Under the base of a wall-hung painting robot is an opening through which a fitter reaches the cable clamp and a circuit board. It needs a removable cover that keeps purge air in, at up to 50 mbar, and paint mist out.

The opening is 178 mm wide and 372 mm long, with one end a half circle and the other square with 7 mm corners. Round it runs a machined land 17 mm wide, which takes a 1.5 mm rubber gasket. Twelve M6 threads, 12 mm deep, are evenly spaced on a line 9 mm outside the opening, starting at the middle of the round end. Two upright walls stand 118 mm to each side of the centre line. At the square end, the base's mounting flange stands 2 mm beyond the land. We need 300 a year.

The air pushes with only about 0.3 kN: 5,000 Pa on some 0.063 m². Strength isn't the problem; the cover must stay flat between screws, so that the gasket seals all round.

The screws stand about 90 mm apart. A plate of 6.35 mm bridges that distance stiffly without ribs or a folded edge. In 6061-T6 aluminium it stays light enough to hold overhead with one hand while the first screws go in.

The outline follows the land's outer edge, 212 mm wide and 406 mm long. That leaves 12 mm to the wall on each side, and 2 mm to the flange at the square end. A flat plate needs no tool at this volume: outline and holes are laser-cut together, and the cover is then painted. One hole is masked 12 mm wide on the outer face, so that its screw's head meets bare metal and earths the cover. Painted all over, on a rubber gasket, the cover could gather charge and spark in the paint booth.

The twelve holes are 6.6 mm, which gives the M6 screws room for small errors between cast base and plate.

The model, in CadQuery:

```python
"""Belly cover, drawn upside down: its gasket face lies on z = 0, and z points down from the base. The origin is the centre of the round end."""

import cadquery as cq

PLATE = 6.35
CLEARANCE = {6: 6.6}
END_R = 106
CORNER_R = 24
LENGTH = 300  # from the centre of the round end to the straight end

# Points at even steps round an outline, 8 mm inside the rim, from the middle of its first arc
SCREWS = [(0, 98), (0, -292)] + [
    (side * x, y)
    for x, y in [(77.6, 59.9), (98, -25.1), (98, -114.6), (98, -204.1), (89.2, -290.3)]
    for side in (-1, 1)
]

cover = (
    cq.Workplane("XY")
    .moveTo(END_R, 0)
    .threePointArc((0, END_R), (-END_R, 0))
    .lineTo(-END_R, -LENGTH)
    .lineTo(END_R, -LENGTH)
    .close()
    .extrude(PLATE)
    .edges("|Z and <Y")
    .fillet(CORNER_R)
)

# The clearance holes in a cover that lies on z = 0.
screw_holes = cq.Workplane("XY").pushPoints(SCREWS).circle(CLEARANCE[6] / 2).extrude(PLATE)

result = cover.cut(screw_holes)
```
